A toy's battery bay holds four AA cells side by side, and at each end of the row one cell needs a contact that presses on it and takes a soldered lead outside the bay. From the bay's open rim, the cell's axis is 7.35 mm up and the roof runs from 14.7 to 16.3 mm, with a slot 2.6 x 1.1 mm centred 4.5 mm beside that axis. The contact slides in from the rim, between the end wall and two plastic lips, in a slot 11.1 mm wide that leaves the middle 8.7 mm open; a 50.3 mm cell stops 1.9 mm short of the contact's inner face. It carries 0.45 A, and 1.4 A as the motor starts. No screws or glue, please; the toy needs 200,000 a year.

Spring, conductor and terminal can all come from one strip, so the part is stamped and bent from 0.3 mm spring steel. Nickel plating makes it solderable and keeps the contact resistance low.

The frame is a U, 11 mm wide and 14.55 high, whose two 2 mm uprights slide behind the lips. A barb of 0.3 mm on each edge makes it 11.6 mm wide there, so it bites into the 11.1 mm slot and stays without a fastener.

A tongue 5 mm wide rises from the foot of the U, in the open middle. Rooted at the foot, it has 7.2 mm of straight length to flex. With a cell in place it leans 15 degrees, and 7.2 x sin 15 = 1.9 mm bridges the gap. A tongue made to that angle would touch the cell without pressing on it, so the bend is 24 degrees: the free tongue reaches 7.2 x sin 24 = 2.9 mm, plus 0.1 mm in the bend, and the cell pushes it back by about 1.1 mm. That is more than it can spring, so the first cell sets it by up to 0.5 mm, but hard-rolled strip that yields at 1000 MPa still springs back by 2 x 1000 x 7.2² / (3 x 190,000 x 0.3) = 0.6 mm, so the tongue goes on pressing.

One upright carries on as a tab, 2 mm wide and 3.6 long. It passes through the roof and stands about 2 mm proud, where the lead is soldered clear of the cells.

The model, in OpenSCAD:

```openscad
// End contact. Its tab passes through the bay's roof, to the lead.
//
// y runs up from the contact's foot, which sits 0.1 mm inside the bay's rim;
// z points toward the cell, whose axis lies over x = 0.

$fn = 96;
eps = 0.01;

// CONTACT
thick = 0.3;
high = 14.55;
wide = 5;  // width of a tongue
strip_high = 1.7;  // height of the strip under it

contact_edge = 5.5;  // from a tongue's middle

// CONTACT_BEND: a cell pushes the free tongue back to 15 degrees
angle = 24;
radius = 1.2;
length = 7.2;  // length of the free tongue

// CONTACT_BARB: on both edges, biting into the slot
barb = 0.3;  // height
low = 10;  // from
top = 12.5;  // to

solder_tab = [2, 3.6];  // at one edge of an end contact: width, length

root = 0.5;  // flat start of the tongue, above the strip
bend_step = angle / 12;

module frame() {
    difference() {
        union() {
            translate([-contact_edge, 0])
                square([2 * contact_edge, high]);
            // barbs
            polygon([
                [-contact_edge - barb, low],
                [contact_edge + barb, low],
                [contact_edge, top],
                [-contact_edge, top]
            ]);
        }
        translate([-wide / 2 - 1, strip_high])
            square([wide + 2, high - strip_high + eps]);
    }
    translate([contact_edge - solder_tab[0], high - eps])
        square([solder_tab[0], solder_tab[1] + eps]);
}

// Side view of the tongue, from the start of its bend
module tongue_profile() {
    outer = radius + thick;
    outer_arc = [for (i = [0:12]) let (a = i * bend_step)
        [outer * sin(a), outer * (1 - cos(a))]];
    inner_arc = [for (i = [12:-1:0]) let (a = i * bend_step)
        [radius * sin(a), thick + radius * (1 - cos(a))]];
    free = length * [cos(angle), sin(angle)];

    polygon(concat(
        [[-root - eps, 0]],
        outer_arc,
        [outer_arc[12] + free, inner_arc[0] + free],
        inner_arc,
        [[-root - eps, thick]]
    ));
}

module tongue() {
    translate([0, strip_high + root, 0])
        rotate([90, 0, 90])
            linear_extrude(height = wide, center = true)
                tongue_profile();
}

union() {
    linear_extrude(height = thick)
        frame();
    tongue();
}
```
